- Ties together the four knees of a two-tier lifting linkage, so that front and rear, left and right fold alike.
- Datum: frame centre. Knee axes run crosswise at x = ±150, with joints centred at y = ±135.
- At each knee a 20 mm pin passes through, and a forked link leaves 20.4 between its bush flanges.
- During a lift the frame stays level, rises 30 and moves 23 forward.
- Keep free over the whole motion, seen from above: behind x = -112 (gearmotor), x = 28 to 103 near the middle (camera's sight), ahead of x = 131 (lift bracket).
- Load: up to 12.2 kN of pull lengthwise between front and rear knee on each side.
- 2,000 wanted yearly; indoor use.

Each side is first a tie bar. At 18 x 18.8 mm it carries 12.2 kN at about 36 MPa. The eyes are the weakest place: 32 mm outside and 20 mm bored, they leave 12 x 20 mm and see 51 MPa. That is comfortable for ductile iron.

Two cross members make the sides one frame. They stand at x = -80 and x = 114, in the two strips that gearmotor, camera and bracket leave free. Each is 14 x 12 mm.

I sand-cast the whole in one piece. A welded frame would need its eyes bored after straightening, while here all four are reamed in one jig, which keeps the axes parallel.

The eye faces are milled to 20 mm, 0.2 mm a side inside the fork. The bars stand 0.6 mm back from them and stay as cast. The pin bores have a lead-in on the outside, where the pins enter. Zinc plating finishes it.

CAD program (CadQuery, mm):

```python
"""Middle frame."""

import math
import cadquery as cq

LEAD, ROOT_R = 0.5, 2  # chamfer at the mouth of a bore; least radius in a casting's corners
PIVOT_X = 150
PIVOT_Y = 135
PIN_D = 20
EYE_R = 16
EYE_W = 20
STOCK = 1.5
SIDES = (1, -1)
PIVOTS = [(x, y) for x in (PIVOT_X, -PIVOT_X) for y in (PIVOT_Y, -PIVOT_Y)]


def parted(points, height, draft=1.5):
    """A cast form that narrows both ways from its parting."""
    above = cq.Workplane("XY").polyline(points).close().extrude(height, taper=draft)
    parting = cq.Wire.makePolygon([cq.Vector(x, y, 0) for x, y in points], close=True)
    end = parting.offset2D(-height * math.tan(math.radians(draft)), "intersection")[0]
    below = cq.Solid.makeLoft([parting, end.moved(cq.Location((0, 0, -height)))], True)
    return above.union(cq.Workplane(obj=below))


def dogbone(x, waist, radius=10):
    """Two eyes and the bar between them, seen from the side."""
    reach = math.sqrt((EYE_R + radius) ** 2 - (waist + radius) ** 2)
    share = EYE_R / (EYE_R + radius)
    u = x - reach  # end of the straight bar
    eu, ev = x - reach * share, (waist + radius) * share  # where the fillet meets the eye
    return (
        cq.Workplane("XZ")
        .moveTo(-u, waist)
        .lineTo(u, waist)
        .tangentArcPoint((eu, ev), relative=False)
        .threePointArc((x + EYE_R, 0), (eu, -ev))
        .tangentArcPoint((u, -waist), relative=False)
        .lineTo(-u, -waist)
        .tangentArcPoint((-eu, -ev), relative=False)
        .threePointArc((-x - EYE_R, 0), (-eu, ev))
        .tangentArcPoint((-u, waist), relative=False)
        .close()
        .extrude(200, both=True)
    )


def padded_bar(x0, x1, y0, y1, waist):
    """A cast bar whose eyes stand proud of it, with stock beyond the faces y0 and y1."""
    pad, sunk = EYE_R + 1, 0.6

    def edge(y, s):
        return [
            (x0 - 20, y + s * STOCK),
            (x0 + pad - 2, y + s * STOCK),
            (x0 + pad, y - s * sunk),
            (x1 - pad, y - s * sunk),
            (x1 - pad + 2, y + s * STOCK),
            (x1 + 20, y + s * STOCK),
        ]

    return parted(edge(y0, -1) + edge(y1, 1)[::-1], EYE_R + 1).intersect(dogbone(x1, waist))


def middle_frame_casting():
    bars = [
        padded_bar(-PIVOT_X, PIVOT_X, s * PIVOT_Y - EYE_W / 2, s * PIVOT_Y + EYE_W / 2, 9)
        for s in SIDES
    ]
    part = bars[0].union(bars[1])
    root_y = PIVOT_Y - EYE_W / 2 + 0.7  # inner faces of the bars
    for x in (-80, 114):
        tie = (
            cq.Workplane("XZ", origin=(x, 0, 0))
            .sketch()
            .rect(14, 12)
            .vertices()
            .fillet(5.5)
            .finalize()
            .extrude(PIVOT_Y, both=True)
        )
        part = part.union(tie)
        part = (
            part.edges()
            .filter(lambda e: abs(e.Center().x - x) < 8 and abs(abs(e.Center().y) - root_y) < 0.5)
            .fillet(ROOT_R)
        )
    return part


part = middle_frame_casting()

# Eye faces
facing = (
    cq.Workplane("XY")
    .pushPoints([(x, y + s * (EYE_W / 2 + 5)) for x, y in PIVOTS for s in SIDES])
    .box(38, 10, 40)
)
part = part.cut(facing)

# Pin bores; the pin enters from outside
pins = (
    cq.Workplane("XZ")
    .pushPoints([(-PIVOT_X, 0), (PIVOT_X, 0)])
    .circle(PIN_D / 2)
    .extrude(200, both=True)
)
part = part.cut(pins)
part = (
    part.edges()
    .filter(lambda e: e.IsClosed() and abs(abs(e.Center().y) - PIVOT_Y - EYE_W / 2) < 0.01)
    .chamfer(LEAD)
)

result = part
```
